Please design the floor of a small servo case, 200,000 a year, for damp air and vibration. Sizes are in mm from the body's centre and underside, lead at +x.

The case above it starts at z 1.7, 36.25 × 15.45 outside with 1 mm walls, and has 3.7 mm columns on 33 × 12.2. Four 1.6 mm screws go up through them; their heads, 2.5 × 0.9, must not stand below z 0.

A 12 mm motor at x −9.85 ends at z 2.9, with a 4 mm rear boss down to z 2.2. It is glued, but should have something under it if the glue lets go.

A circuit board with its underside at z 4 needs a light upward push at x 4.6, through a foam pad of 6 × 5.6 × 1.5.

The lead's rubber seal has a neck 4.8 wide and 2.9 high, centred at z 3.2, from x 15.1 to 18.1. Squeeze it 0.15 from below; ribs in the case press on it from above, at z 4.5. At its inner end is a flange 6.4 wide, 4 high and 0.8 thick. Hold that too, so that a pull on the lead can't draw the seal out.

It is a shallow tray with a 1 mm floor, moulded in PA6-GF30 with a straight pull. Most of what it has to do is done by ribs and studs rising from that floor.

Corner reliefs 0.9 mm deep take the screw heads flush and leave 0.8 mm above them to clamp. A lip 0.9 mm high, with 0.05 mm of play, locates the cover inside the case walls. It is interrupted at the columns and at the lead.

Two studs at y ±4.5 end at z 2.8, 0.1 mm under the motor and clear of its rear boss. They catch it without pushing on it.

Three ribs end at z 3.0. The 1.5 mm pad then has 1.0 mm left below the board, so it is squeezed by a third.

The seal's neck starts at z 1.75, so its saddle rises to 1.9. Cheeks on both sides keep the neck from spreading and hold the flange against a pull, and the screws supply the clamping force.

CAD program (CadQuery, mm):

```python
"""Bottom cover."""

from math import radians, tan
import cadquery as cq

LENGTH, WIDTH, CORNER_R = 36, 15.2, 1  # at the upper seam
LOWER_SEAM, UPPER_SEAM = 1.7, 16.1
DRAFT = 0.5
EDGE_R = 0.25
WALL = 1
RIB, INNER_R = 0.8, 0.3
LIP_W, LIP_H, LIP_PLAY = 0.9, 0.9, 0.05  # locating lip at the lower seam
LEAD_IN = 0.3  # at moulded seats and sockets
MIDDLE_H = UPPER_SEAM - LOWER_SEAM
FLARE = MIDDLE_H * tan(radians(DRAFT))  # a side, from the upper seam to the lower
SCREW_PITCH_X, SCREW_PITCH_Y = 33, 12.2
SCREW_HEAD_H = 0.9
RELIEF_R = 1.55  # corner reliefs round the heads
SCREW_CLEAR = 1.8
COLUMN_D = 3.7
OUTPUT_X = 6.3
MODULE = {1: 0.3, 2: 0.3, 3: 0.3, 4: 0.4}  # of the servo's gears, by stage from the motor; their centre distances give the motor's place
PINION_TEETH = {1: 8, 2: 9, 3: 9, 4: 13}
WHEEL_TEETH = {1: 41, 2: 35, 3: 35, 4: 31}
BREAK = 0.1
END_FLOAT = 0.1
CENTRES = {n: MODULE[n] * (WHEEL_TEETH[n] + PINION_TEETH[n]) / 2 for n in MODULE}
CENTRE_X = OUTPUT_X - CENTRES[4]
MOTOR_X = CENTRE_X - CENTRES[1]
DECK_T = 1.2
DECK_UNDER = UPPER_SEAM - DECK_T
MOTOR_L = 12
MOTOR_REST_D, MOTOR_REST_Y = 1.4, 4.5
BOARD_Z = 4
PAD_L, PAD_W, PAD_T, PAD_X, PAD_SQUEEZE = 6, 5.6, 1.5, 4.6, 0.5
PAD_Z = BOARD_Z + PAD_SQUEEZE - PAD_T
GROMMET_Z = 3.2
NECK_L, NECK_W, NECK_H, NECK_SQUEEZE = 3, 4.8, 2.9, 0.15  # the case screws clamp the neck, and with it the lead
GROMMET_X = LENGTH / 2 + FLARE
JAW_Z = [GROMMET_Z + side * (NECK_H / 2 - NECK_SQUEEZE) for side in (-1, 1)]  # the bottom cover's saddle, the middle case's anvil


def level(z):
    return cq.Workplane("XY", origin=(0, 0, z))


def corner_blocks(z, height, wall=0):
    size = 4 * RELIEF_R + 2 * wall
    return (
        level(z)
        .rarray(SCREW_PITCH_X + 2 * RELIEF_R, SCREW_PITCH_Y + 2 * RELIEF_R, 2, 2)
        .rect(size, size)
        .extrude(height)
        .edges("|Z")
        .fillet(RELIEF_R + wall)
    )


def make_bottom_cover():
    length, width = LENGTH + 2 * FLARE, WIDTH + 2 * FLARE
    lip_in = WALL + LIP_PLAY + LIP_W
    hollow = (
        level(WALL)
        .rect(length - 2 * lip_in, width - 2 * lip_in)
        .extrude(LOWER_SEAM - WALL)
        .cut(corner_blocks(WALL, LOWER_SEAM - WALL, RIB))
        .edges("|Z")
        .fillet(2 * INNER_R)
        .faces("<Z")
        .edges()
        .fillet(INNER_R)
    )

    outline = cq.Sketch().rect(length, width).vertices().fillet(CORNER_R + FLARE)
    cover = (
        level(LOWER_SEAM)
        .placeSketch(outline)
        .extrude(-LOWER_SEAM, taper=2)
        .faces(">Z")
        .edges()
        .chamfer(BREAK)  # lower seam
        .cut(corner_blocks(0, SCREW_HEAD_H))  # reliefs for the screw heads
        .faces("<Z")
        .edges()
        .fillet(EDGE_R / 2)
        .cut(hollow)
    )

    # lip that locates it in the middle case
    lip_x, lip_y = length / 2 - lip_in + LIP_W / 2, width / 2 - lip_in + LIP_W / 2
    column_gap = COLUMN_D + LEAD_IN
    cover = cover.union(
        level(LOWER_SEAM)
        .pushPoints([(0, -lip_y), (0, lip_y)])
        .rect(SCREW_PITCH_X - column_gap, LIP_W)
        .extrude(LIP_H, taper=3)
    ).union(
        level(LOWER_SEAM)
        .pushPoints([(-lip_x, 0)])
        .rect(LIP_W, SCREW_PITCH_Y - column_gap)
        .extrude(LIP_H, taper=3)
    )

    # saddle that clamps the grommet's neck
    cover = cover.union(
        level(WALL)
        .pushPoints([(GROMMET_X - NECK_L, 0)])
        .rect(NECK_L - 2 * BREAK, NECK_W - 2 * BREAK, centered=(False, True))
        .extrude(JAW_Z[0] - WALL)
    )

    # its cheeks, which also hold the inner flange
    cheek_y = (NECK_W + WALL - 2 * BREAK) / 2
    cover = cover.union(
        level(WALL)
        .pushPoints([(GROMMET_X - NECK_L, -cheek_y), (GROMMET_X - NECK_L, cheek_y)])
        .rect(NECK_L - WALL - BREAK, WALL + 2 * BREAK, centered=(False, True))
        .extrude(JAW_Z[1] - WALL, taper=2)
    )

    # rests under the motor
    cover = cover.union(
        level(WALL)
        .pushPoints([(MOTOR_X, -MOTOR_REST_Y), (MOTOR_X, MOTOR_REST_Y)])
        .circle(MOTOR_REST_D / 2)
        .extrude(DECK_UNDER - MOTOR_L - END_FLOAT - WALL, taper=2)
    )

    # ribs under the foam pad
    rib_pitch = (PAD_W - RIB) / 2
    cover = cover.union(
        level(WALL)
        .pushPoints([(PAD_X, i * rib_pitch) for i in (-1, 0, 1)])
        .rect(PAD_L, RIB)
        .extrude(PAD_Z - WALL, taper=1)
    )

    return (
        cover.copyWorkplane(level(LOWER_SEAM))
        .rarray(SCREW_PITCH_X, SCREW_PITCH_Y, 2, 2)
        .hole(SCREW_CLEAR)
    )


result = make_bottom_cover()
```
